Please design the cover that carries the left track motor of a small model tank and closes the hole it enters by. We need 500 a year.

Datum: the sprocket's axis and the hull's outer wall; x to the rear, y up. The wall has a 12.4 × 10.4 mm opening on the axis, 1.1 mm screw pilots at x ±11, and 1.7 mm locating holes at (-10.3, -3.5) and (-9.5, 7). The locating holes are at least 1.15 mm deep.

The gearmotor's face is 12 × 10 mm and sits 0.5 mm outside the wall. It has a 4 mm boss, 0.7 mm high, a 3 mm shaft and two M1.6 threads, 2.6 mm deep, at x ±4.5. Track and sprocket turn from 3.5 mm outside the wall; the sprocket's tips are at radius 9.4.

A jam gives 130 N mm, or 15 N of track pull. Driving forward, that pull is in the lower run, which leaves the sprocket forward and about 34° down. Motor, cover and sprocket must come off together. It should look like a bolted final-drive housing. Dry, dusty rooms.

The cover has only 3.5 mm of depth and must hold a motor that can stall at 130 N mm.

I mould it in polystyrene, with everything facing in or out so that a plain two-plate mould works. A 0.8 mm plate lies on the wall. A round housing rises from it to 2.3 mm. Behind, a 12.2 × 10.2 mm pocket, 0.5 mm deep, seats the motor's face and helps to stop it turning.

The end wall is 1.8 mm thick. The motor screws' heads sink 0.6 mm into it, so a 1.3 mm head ends 3.0 mm from the hull, 0.5 mm short of the track. An M1.6 × 3 screw then has 1.8 mm of thread in the gearbox.

Two 1.6 mm pegs, 10.5 mm apart, take the track's pull and its twist. The pull passes 15.7 mm from the pegs' middle, so the worse peg gets 22 N from the twist and 7.5 N directly: about 29 N together, or 14 MPa in shear. Ears with 1.6 mm holes at ±11 mm keep the cover's screws outside the sprocket's tips. Seven small hexagons give the bolted look.

The part in FreeCAD (millimetres):

```python
"""Left drive cover."""

import math

import FreeCAD as App
import Part
from FreeCAD import Vector

LEFT, RIGHT = -1, 1
HALF_WIDTH = 26.5
SMALL_CLEAR = 1.6
MOTOR_W = 12
MOTOR_H = 10
MOTOR_HOLES = 9
MOTOR_Y = 27
COVER_PLATE, COVER_WALL, COVER_SINK, COVER_PEGS = 0.8, 1.8, 0.6, [(-10.3, -3.5), (-9.5, 7)]
COVER_SCREW_R = 11
side = LEFT

seat = MOTOR_Y - HALF_WIDTH
top = seat + COVER_WALL

# Plate outline: straight on the left, round on the right, with a screw ear
rim = 9.2
ear = 2
ear_x = math.sqrt(rim**2 - ear**2)
c45 = rim * math.sqrt(0.5)
outline = Part.makePolygon([
    Vector(0, rim, 0),
    Vector(0, 9.5, 0),
    Vector(-12, 9.5, 0),
    Vector(-14.6, 0.5, 0),
    Vector(-9.8, -9.2, 0),
    Vector(0, -rim, 0),
]).Edges
outline += [
    Part.Arc(Vector(0, -rim, 0), Vector(c45, -c45, 0), Vector(ear_x, -ear, 0)).toShape(),
    Part.LineSegment(Vector(ear_x, -ear, 0), Vector(COVER_SCREW_R, -ear, 0)).toShape(),
    Part.Arc(
        Vector(COVER_SCREW_R, -ear, 0),
        Vector(COVER_SCREW_R + ear, 0, 0),
        Vector(COVER_SCREW_R, ear, 0),
    ).toShape(),
    Part.LineSegment(Vector(COVER_SCREW_R, ear, 0), Vector(ear_x, ear, 0)).toShape(),
    Part.Arc(Vector(ear_x, ear, 0), Vector(c45, c45, 0), Vector(0, rim, 0)).toShape(),
]
plate = Part.Face(Part.Wire(outline)).extrude(Vector(0, 0, COVER_PLATE))

# The lower step tapers from 9.2 at z = 0 to 9.1 at its top
step_r = 9.2 - 0.1 * COVER_PLATE / (COVER_PLATE + 0.7)
adds = [
    Part.makeCone(step_r, 9.1, 0.7, Vector(0, 0, COVER_PLATE)),
    Part.makeCone(8.4, 8.2, top),
]

# Grip studs
for i in range(7):
    angle = 105 + i * 130 / 6
    a = math.radians(angle)
    x, y = 10 * math.cos(a), 10 * math.sin(a)
    corners = []
    for k in range(6):
        b = math.radians(angle + 60 * k)
        corners.append(Vector(x + 0.5 * math.cos(b), y + 0.5 * math.sin(b), 0))
    stud = Part.Face(Part.makePolygon(corners + corners[:1]))
    adds.append(stud.extrude(Vector(0, 0, COVER_PLATE + 0.5)))

for x, y in COVER_PEGS:
    adds.append(Part.makeCylinder(0.8, 1, Vector(x, y, -1)))

cover = plate.multiFuse(adds).removeSplitter()

# Motor seat and shaft hole
width, height = MOTOR_W + 0.2, MOTOR_H + 0.2
cover = cover.cut(Part.makeBox(width, height, seat, Vector(-width / 2, -height / 2, 0)))
cover = cover.cut(Part.makeCylinder(2.1, 5, Vector(0, 0, -1)))

for s in (-1, 1):
    # Cover screws
    cover = cover.cut(
        Part.makeCylinder(SMALL_CLEAR / 2, COVER_PLATE + 2, Vector(s * COVER_SCREW_R, 0, -1))
    )
    # Counterbored motor screws
    x = s * MOTOR_HOLES / 2
    cover = cover.cut(Part.makeCylinder(0.9, 5, Vector(x, 0, top - 5)))
    cover = cover.cut(Part.makeCylinder(1.7, COVER_SINK + 1, Vector(x, 0, top - COVER_SINK)))

cover = cover.removeSplitter()
if side == RIGHT:
    cover = cover.mirror(Vector(0, 0, 0), Vector(0, 1, 0))

result = cover
Part.show(result)
```
